- **Purpose:** seals one motor lead where it goes down through a deck, from a wet, open motor into a dry controller room.
- **Datum:** the deck's top face, z = 0, on the lead's axis.
- **Deck:** 3.5 mm thick, with a 4.8 mm hole, bevelled to 5.4 mm at its upper edge.
- **Above:** a pocket in the motor's foot, 1.0 mm high and cut 8 mm wide, lies over the hole. It is open at the foot's rim, and its inner wall stands only 3.15 mm from the lead's axis. The lead leaves it through a 4 mm hole.
- **Lead:** 3 mm across, silicone covered.
- **Below:** a bullet plug on the lead, its body 4.5 mm across, with its top at z = −4. It is pushed upward when the controller is plugged on, and the grommet must back it.
- **Fitting:** slid on to the lead before the plug is soldered; enters the hole from above with the motor.
- **Conditions:** hosing, vibration, a warm motor.
- **Quantity:** 15,000 a year.

The seal must hold on the lead, in the hole and against an upward push. A flange and a neck in one piece of silicone do all three.

The neck is 5.1 mm across in the 4.8 mm hole, and the bore 2.8 mm on the 3 mm lead, so both are squeezed all round. The flange is 6.2 mm across and 1.2 mm thick. In a pocket 1.0 mm high it is pressed by 0.2 mm when the motor is screwed down, and cannot climb out of the hole.

The neck runs down to z = −4, half a millimetre past the deck, where its end meets the plug's body. A push on the plug then goes through the rubber into the trapped flange and not into the lead's solder joint. The neck's lower edge is bevelled to enter the hole.

Compression moulding suits the plain round shape. The mould parts at the flange's outer face, so no flash lies on the neck's sealing band.

The model, in CadQuery:

```python
"""Phase grommet. It comes on the motor's lead and enters the deck from above; z = 0 is the flange's underside, and the neck backs the plug."""

import cadquery as cq

LEAD_IN = 0.3
DECK_Z = 30
FLOOR_Z = 14.5
PHASE_LEAD_D = 3
BULLET_CUP_H = 4
SOCKET_L = 7
BULLET_Z = FLOOR_Z + SOCKET_L + 0.5
GROMMET_HOLE_D, GROMMET_FLANGE_D, GROMMET_FLANGE_T = 4.8, 6.2, 1.2  # the flange is squeezed between the motor's foot and the deck
NECK_SQUEEZE = 0.15
BORE_SQUEEZE = 0.1

bore, neck, flange, end = PHASE_LEAD_D / 2 - BORE_SQUEEZE, GROMMET_HOLE_D / 2 + NECK_SQUEEZE, GROMMET_FLANGE_D / 2, BULLET_Z + BULLET_CUP_H - DECK_Z
grommet = (
    cq.Workplane("XZ")
    .polyline([(bore, GROMMET_FLANGE_T), (flange, GROMMET_FLANGE_T), (flange, 0), (neck, 0), (neck, end + 0.6), (neck - LEAD_IN, end), (bore, end)])
    .close()
    .revolve(360, (0, 0, 0), (0, 1, 0))
)

result = grommet
```
